The rear support wheels of our pipe clamp hang on short arms that are swung to suit the bore and then locked. You have one side plate of an arm; two make a pair.

The datum is the arm's pivot, an M16 bolt through two rails that are 57 mm apart. x runs forwards and y outwards to the pipe. A second bolt through the same rails, M10, sits at x = 56, y = 0. At the normal setting the wheel's 12 mm axle is at x = -79, y = 48.5. It must move at least 6 in and 24 out from there. The wheel is 100 across, with a hub 45 wide. Shims of 0.5 to 1.5 will fill each side after painting. On each of the two rail bolts, a tube 25 across and 45 long keeps the plates apart. The axle is an M12 hexagon bolt. Its head and nut lie outside the plates, in notches in the rails of 15 mm radius round the axle's normal place.

Load: 4 kN inwards on the wheel. 160 a year, for outdoor work.

Hub and rails leave 6 mm on each side, and the shims want about 1, so the plate is 5 mm thick. I laser-cut it in S235: an angular plate 175 mm long with three openings, which needs no further machining.

The pivot hole is 16.5 and the axle hole 12.5. For the M10 bolt I cut an arc slot, 11 mm wide, at 56 mm radius from -6 to 20 degrees. With the axle 93 mm from the pivot, that slot lets the wheel move 8.5 mm in and 24 out. The rails don't let it go that far in. The axle bolt's head and nut reach 10.4 mm from its centre at their corners, so they strike the 15 mm notches once the axle has shifted 4.6 mm. That is only 4 mm in, 2 short of the need. At the slot's end the axle has shifted 9.7 mm, which takes 9.7 + 10.4 = 20.1 mm, so I ask the rails' designer to open the notches to 22 mm radius, round the same centre. The wheel can then use the slot's full 8.5 mm inwards, with 1.9 mm left between the bolt's corners and the rails. The slot is cut for those notches; in rails with 15 mm ones the wheel still stops at 4 mm.

The arm is locked by friction. At the innermost setting 4 kN at 84 mm is 335 N m, which asks for 6.0 kN at the slot. An M10 bolt tightened to 25 kN gives 2 x 0.15 x 25 = 7.5 kN on the two outer faces, and the pivot bolt adds to it. The margin is modest, so the bolt needs a set tightening torque, and a slip test is due.

The model, in OpenSCAD:

```openscad
// Arm cheek.

$fn = 96;

CLEAR_10 = 11;
CASTOR_R = 196.5;
ARM_AXLE_X = -857;
ARM_PIVOT_X = -778;
ARM_LOCK_X = -722;
ARM_R = 148;
ARM_T = 5;
ARM_SWING = [-6, 20];  // the swing reaches 559 mm pipe
ARM_EDGE = 18;
CORNER_R = 18;

eps = 0.01;

x = ARM_AXLE_X - ARM_PIVOT_X;
y = CASTOR_R - ARM_R;
lock = ARM_LOCK_X - ARM_PIVOT_X;

module hole(d, p) {
    translate([p[0], p[1], -ARM_T / 2 - eps])
        cylinder(d = d, h = ARM_T + 2 * eps);
}

function arc(r, from, to, steps = 32) =
    [for (i = [0 : steps]) let (a = from + (to - from) * i / steps) r * [cos(a), sin(a)]];

module slot_arc(r, swing, width) {
    polygon(concat(
        arc(r + width / 2, swing[0], swing[1]),
        arc(r - width / 2, swing[1], swing[0])
    ));
    for (a = swing)
        rotate(a) translate([r, 0]) circle(d = width);
}

module outline() {
    left = x - 22;
    top = y + 22;
    low = y - 12;
    // angle turned at the lower left corner, between the end and the sloping edge
    turn = 90 - atan2(low + ARM_EDGE, -16 - left);

    hull() {
        polygon([
            [-16, -ARM_EDGE],
            [lock + ARM_EDGE, -ARM_EDGE],
            [lock + ARM_EDGE, y],
            [lock - 6, top]
        ]);
        translate([left + CORNER_R, top - CORNER_R]) circle(CORNER_R);
        translate([left + CORNER_R, low + CORNER_R * tan(turn / 2)]) circle(CORNER_R);
    }
}

module arm_cheek() {
    difference() {
        linear_extrude(height = ARM_T, center = true) outline();
        hole(16.5, [0, 0]);
        hole(12.5, [x, y]);
        linear_extrude(height = ARM_T + 2 * eps, center = true)
            slot_arc(lock, ARM_SWING, CLEAR_10);
    }
}

arm_cheek();
```
